One push of a finger should turn all twelve air blades in the outlet of a wall air conditioner. Please design the bar that joins them.

The blades pivot in a row, 47 mm apart, centred between two duct walls that are 587 mm apart. Each has a 3 mm crank pin 18 mm from its pivot, pointing down and ending 0.3 mm above the floor. The blades' lower edges are 2.6 mm above the floor, and the bar has to move in that gap. It also has to limit the swing to about 35 degrees each way, as the blades have no stops of their own.

The pins drop into the bar from above during assembly. Air is cool and damp in summer, warm in winter. Yearly need: 300,000.

With 2.6 mm between floor and blades, the bar is a flat strip 2.2 mm thick and 8 mm wide. PP suits the damp, and a flat strip moulds in a simple two-part tool.

Twelve holes of 3.2 mm at 47 mm pitch give the 3 mm pins 0.1 mm of play a side, enough to turn freely.

The length sets the swing. At 35 degrees the bar has moved 18 × sin 35° = 10.3 mm sideways, so it may be 587 - 2 × 10.3 = 566 mm long. Its rounded ends then meet the duct walls at about that angle, and no other stop is needed.

A tab 12 mm wide and 10 mm high stands midway between two blades, where a finger can push it without touching either.

CAD program (CadQuery, mm):

```python
"""Vane link."""

import math
import cadquery as cq

DRAFT = 0.6
VANES, VANE_PITCH = 12, 47
VANE_CRANK = 18
VANE_SWING = 35
CRANK_PIN = 3
DUCT_W = 587

length = DUCT_W - 2 * VANE_CRANK * math.sin(math.radians(VANE_SWING)) - 0.2  # its ends stop at the duct walls
link = (
    cq.Workplane("XY")
    .slot2D(length, 8)
    .rarray(VANE_PITCH, 1, VANES, 1)
    .circle(CRANK_PIN / 2 + 0.1)
    .extrude(2.2)
)
tab = cq.Workplane("XY", origin=(VANE_PITCH, 0, 2.2)).rect(12, 2.4).extrude(10, taper=DRAFT)  # finger tab

result = link.union(tab)
```
